Each of a rover's two batteries must stay down when the rover drops off a kerb. You are designing what presses on its top; 80 a year.

The battery weighs 9.2 kg. Its flat top is 130 × 195 mm. Take the middle of that top as datum, with x along the 130 side. Two upright M5 rods stand at x = ±78. Their nuts do the tightening, and the rods are long enough for cases from 150 to 172 high. A 2 mm rubber cushion lies under your part.

The terminals and their covers need the space beyond 55 mm on either side of the x axis. In a 5 g jolt the battery pushes up with 450 N, spread over its width. The compartment is dry, and labs change batteries with ordinary spanners.

A flat bar across the battery is enough: two nuts pull it down, and it suits any case height because nothing on it is bent to fit. It is laser-cut from 4.76 mm 5052 plate, 176 × 25, and tumbled to take off the edges.

With 225 N at each rod and the load spread over 130 mm, the middle sees 225 × (0.078 − 0.0325) = 10.2 N·m. The section of 25 × 4.76 has 94 mm³, so the stress is 108 MPa against a yield of about 195. Plate of 3.42 mm would reach 210 MPa and stay bent.

The 5.5 mm holes at ±78 slip over the rods, with 10 mm of metal beyond their centres. At 25 mm wide, the bar stays far from the terminals. Its corners are rounded to 6 mm.

CAD program (OpenSCAD, mm):

```openscad
// Battery clamp. The origin is the middle of its underside, which lies on the cushion, 2 mm above the battery's top.

$fn = 96;

PLATE = 4.76;
CLEAR_5 = 5.5;
CLAMP_W = 25;
CLAMP_ROD_X = 78;

eps = 0.01;

// A box that stands on the origin, with its upright corners rounded.
module block(size, r) {
    linear_extrude(size[2])
        offset(r = r)
            square([size[0] - 2 * r, size[1] - 2 * r], center = true);
}

module battery_clamp() {
    difference() {
        block([2 * (CLAMP_ROD_X + 10), CLAMP_W, PLATE], 6);
        for (x = [-CLAMP_ROD_X, CLAMP_ROD_X])
            translate([x, 0, -eps])
                cylinder(d = CLEAR_5, h = PLATE + 2 * eps);
    }
}

battery_clamp();
```
